This piece takes the drive from a gearmotor's shaft to a rover's wheel plate. The wheel runs on its own bearings, so the piece carries torque only: 1.4 N m at most, in both directions. It must not walk off the shaft.

Measure outboard from the end face of the motor's tube. The shaft is 6 mm across, 5.5 mm over its flat, and ends at 12 mm; the flat begins at 0.5 mm. Four screws stand on the tube's face on a 28 mm circle. Their washers are 7.5 mm across, and the heads reach 2.7 mm.

The wheel plate is plastic and 5 mm thick, and its inner face lies at 11.5 mm. It has a 23.3 mm centre hole, a recess 40 mm across behind it, and five M4 screws on a 32 mm circle. Rain and mud get in. We need 800 a year.

All the torque passes through one small flat, so I use stainless steel and as much length as the shaft offers. The D-bore is 9 mm long. At 1.4 N m its edge bears 1,400 / (9 x 1.66² / 3) = 170 MPa, which 303 takes.

The bore is broached between a 6.5 mm mouth, which guides the tool, and a 4.9 mm pilot hole, which takes the chips. The broach cuts over 70 mm³ of steel, and a blind hole that ends 3 mm beyond the D-bore would hold only 57 mm³. So the pilot hole goes right through the hub, 19 mm from end to end, and the chips leave ahead of the tool. It lets rain in to the shaft, as the mouth does already. The step to the pilot hole stops the hub on the shaft's end. An M4 cone-point screw opposite the flat takes up the play, and its tip stands in a dimple of the shaft, so the hub stays on.

The neck is 18 mm across and clears the motor screws' washers by 1.2 mm. A flange of 39 x 5 mm carries five tapped M4 holes, and a 23 mm nose centres the plate. The blank is turned, and the cross and flange holes are drilled in a jig.

CAD program (FreeCAD, mm):

```python
"""Hub, built outboard along z from its inboard end, which stands 0.5 outboard of the tube's end face.

MOTOR_AT, HUB_START, SET_AT, CONE_FACE and HUB_FACE are distances from the rover's middle, where the tube's end face lies at 203.
"""

from math import cos, radians, sin
import FreeCAD as App
import Part
from FreeCAD import Vector

MOTOR_AT = 195
SHAFT_D = 6
SHAFT_L = 20
HUB_FACE = 222.5
HUB_D = 23
HUB_PCD = 32
CONE_FACE = 219.5
CONE_T = 5
HUB_START, HUB_NECK_D, FLANGE_D, FLANGE_T, SET_AT = 203.5, 18, 39, 5, 206.8
HUB_BORE_DEPTH = MOTOR_AT + SHAFT_L - HUB_START  # the hub stops on the shaft's end
SHAFT_FLAT, HUB_MOUTH, HUB_PILOT = 5.5, (6.5, 2.5), 4.9  # the D-bore is broached between a mouth that guides the tool and a pilot hole that goes right through, so that the chips leave
SET_SCREW = (4, 6)


def section(points):
    """A half section (radius, height) to revolve about z."""
    corners = [Vector(r, 0, z) for r, z in points]
    return Part.Face(Part.makePolygon(corners + corners[:1]))


def bolt_circle(diameter, count, start=0):
    return [(diameter / 2 * cos(radians(start + 360 * k / count)), diameter / 2 * sin(radians(start + 360 * k / count))) for k in range(count)]


FLANGE_Z, HUB_L = CONE_FACE - CONE_T - FLANGE_T - HUB_START, HUB_FACE - HUB_START
HUB_INBOARD = [(HUB_NECK_D / 2 - 0.4, 0), (HUB_NECK_D / 2, 0.4), (HUB_NECK_D / 2, FLANGE_Z), (FLANGE_D / 2 - 0.3, FLANGE_Z), (FLANGE_D / 2, FLANGE_Z + 0.3)]
HUB_OUTBOARD = [(FLANGE_D / 2, FLANGE_Z + FLANGE_T), (HUB_D / 2, FLANGE_Z + FLANGE_T), (HUB_D / 2, HUB_L - 0.6), (HUB_D / 2 - 0.6, HUB_L)]
HUB_SCREWS = bolt_circle(HUB_PCD, 5)


def hub_bore():
    """The gearmotor's 6 mm D-shaft, its flat toward +x."""
    shaft = Part.makeCylinder(SHAFT_D / 2, HUB_BORE_DEPTH)
    flat = Part.makeBox(SHAFT_D, SHAFT_D, HUB_BORE_DEPTH, Vector(SHAFT_FLAT - SHAFT_D / 2, -SHAFT_D / 2, 0))
    return shaft.cut(flat)


mouth, pilot = HUB_MOUTH[0] / 2, HUB_PILOT / 2
hub = section([(mouth + 0.4, 0), *HUB_INBOARD, *HUB_OUTBOARD, (pilot, HUB_L), (pilot, HUB_MOUTH[1] + SHAFT_D / 2 - pilot),
               (SHAFT_D / 2, HUB_MOUTH[1]), (mouth, HUB_MOUTH[1]), (mouth, 0.4)]).revolve(Vector(0, 0, 0), Vector(0, 0, 1), 360)
hub = hub.cut(hub_bore())
for x, y in HUB_SCREWS:
    hub = hub.cut(Part.makeCylinder(4 / 2, FLANGE_T, Vector(x, y, FLANGE_Z)))
# the set screw's hole starts 1 mm clear of the neck and ends in the bore
hub = hub.cut(Part.makeCylinder(SET_SCREW[0] / 2, HUB_NECK_D / 2 + 1, Vector(-HUB_NECK_D / 2 - 1, 0, SET_AT - HUB_START), Vector(1, 0, 0)))

result = hub
Part.show(result)
```
